- Forms the tapered body of a sanitary pipe reducer, between two turned end ferrules on one axis.
- Datum: the weld plane at the large ferrule. Its neck is 76.2 mm outside with a 72.9 mm bore.
- The small ferrule's weld plane is at 100.2 mm. Its neck is 50.8 mm outside with a 47.5 mm bore.
- Both joints are butt welds. A step in the bore may be 0.2 mm at most, and no crevice is allowed.
- Pressure inside is 10 bar. The body is also where a gloved hand holds the fitting.
- It meets lightly salted food, hot caustic, acid and steam at 121 °C.
- Mass: at most 350 g.
- 600 are needed a year, and the budget does not cover forming dies.

Without forming dies, a straight taper can be made from a laser-cut sector, rolled along lines that meet at the apex and seam welded. It is 316L, for the salt and the welds.

The ferrule necks are 1.65 mm thick. Sheet of 1.5 mm would leave nothing to machine true, and 3 mm would weigh about 435 g. Sheet of 2 mm gives about 305 g.

Unbored, it would leave a 0.35 mm ledge inside each joint, so both mouths are opened to the neck bores. The small one is bored straight at 47.5 mm and meets the taper after 2.8 mm. The large one widens from 69.2 to 72.9 mm over 12 mm, so the wall thins gradually.

Hoop stress is highest at the large mouth: 1 MPa × 72.9 / (2 × 1.65) = 22 MPa, far below the steel's yield of about 170 MPa.

CAD program (build123d, mm):

```python
"""Cone. Small end at z = 0."""

from build123d import *

LENGTH = 135.9
LARGE_OD = 76.2
SMALL_OD = 50.8
TUBE_WALL = 1.65
LARGE_BORE = LARGE_OD - 2 * TUBE_WALL
SMALL_BORE = SMALL_OD - 2 * TUBE_WALL
CLAMP_LENGTH = 12.7
SEAT_LENGTH = 23
CONE_TOP = LENGTH - CLAMP_LENGTH
CONE_LENGTH = CONE_TOP - SEAT_LENGTH
CONE_SLOPE = (LARGE_OD - SMALL_OD) / 2 / CONE_LENGTH
CONE_WALL = 2
BLEND_LENGTH = 12  # the large mouth is bored out to meet the ferrule without a ledge
BLEND_D = LARGE_OD - 2 * (CONE_WALL + BLEND_LENGTH * CONE_SLOPE)

with BuildPart() as cone:
    with BuildSketch(Plane.XZ):
        Polygon((SMALL_OD / 2 - CONE_WALL, 0), (SMALL_OD / 2, 0), (LARGE_OD / 2, CONE_LENGTH),
                (LARGE_OD / 2 - CONE_WALL, CONE_LENGTH), align=None)
    revolve(axis=Axis.Z)
    # both mouths are bored to match the ferrules
    Hole(SMALL_BORE / 2)
    with Locations((0, 0, CONE_LENGTH)):
        Cone(BLEND_D / 2, LARGE_BORE / 2, BLEND_LENGTH, align=(Align.CENTER, Align.CENTER, Align.MAX), mode=Mode.SUBTRACT)

result = cone.part
```
